- Where a motor's coil head arches over two coil sides of other phases, this piece keeps them apart.
- Datum: motor axis, stack end face, middle line of the head.
- Head: inner radius 26.9, from 2.5 to 11 mm beyond the stack.
- Coil sides under it: 15° either side of the middle, reaching out to about 25°, and to a radius of 26.3 at their outer corners. Their slot liners stand out 2 mm from the stack.
- Further out, from 11.25 mm, run the second tier's heads, outer radius 26.6.
- Flat barriers lie at 11 to 11.25 mm and begin 30° from the middle on both sides.
- 560 V DC link; about 115 °C; fixed by impregnating resin.
- 9,000 a year.

Only 0.3 mm lies between the second tier's outside and the arching head, so the collar is 0.25 mm PET sheet, cut by laser and curved hot to an outer radius of 26.9. It then lines the head and stays where it is put.

The lower part spans 68°, well past the coil sides on both flanks. It starts 0.5 mm from the stack, so it laps the liners by 1.5 mm and leaves no bare wire at the slot's end.

Above 11 mm the strip narrows to a 58° tongue, which rises to 15 mm. It passes between the two barriers with 1° to spare at each side, and screens the head's upper edge from the second tier. A full-width strip would run into the barriers.

The model, in FreeCAD:

```python
"""Phase collar. It lines a short coil's head, where two long coils pass under it, and laps their liners; z = 0 is the stack's end."""

import math
import FreeCAD as App
import Part
from FreeCAD import Vector

FILM_T = 0.25
HEAD_GAP = 2.5
SHORT_HEAD_R, SHORT_HEAD_L = (26.9, 30.9), 8.5
SHORT_HEAD_END = HEAD_GAP + SHORT_HEAD_L
PHASE_COLLAR_FROM, PHASE_COLLAR_TO, PHASE_COLLAR_SPAN, PHASE_TONGUE_SPAN = 0.5, 15, 68, 58  # from the stack's end; the tongue rises between two barriers


def polar(radius, angle):
    return Vector(radius * math.cos(math.radians(angle)), radius * math.sin(math.radians(angle)), 0)


def sector(inner, outer, span):
    """A part of a ring that lies evenly about +X."""
    a, b = polar(inner, -span / 2), polar(outer, -span / 2)
    c, d = polar(outer, span / 2), polar(inner, span / 2)
    outline = Part.Wire([
        Part.LineSegment(a, b).toShape(),
        Part.Arc(b, polar(outer, 0), c).toShape(),
        Part.LineSegment(c, d).toShape(),
        Part.Arc(d, polar(inner, 0), a).toShape(),
    ])
    return Part.Face(outline)


outer = SHORT_HEAD_R[0]
parts = []
for span, top in ((PHASE_COLLAR_SPAN, SHORT_HEAD_END), (PHASE_TONGUE_SPAN, PHASE_COLLAR_TO)):
    profile = sector(outer - FILM_T, outer, span).translated(Vector(0, 0, PHASE_COLLAR_FROM))
    parts.append(profile.extrude(Vector(0, 0, top - PHASE_COLLAR_FROM)))
collar = parts[0].fuse(parts[1]).removeSplitter()

result = collar
Part.show(result)
```
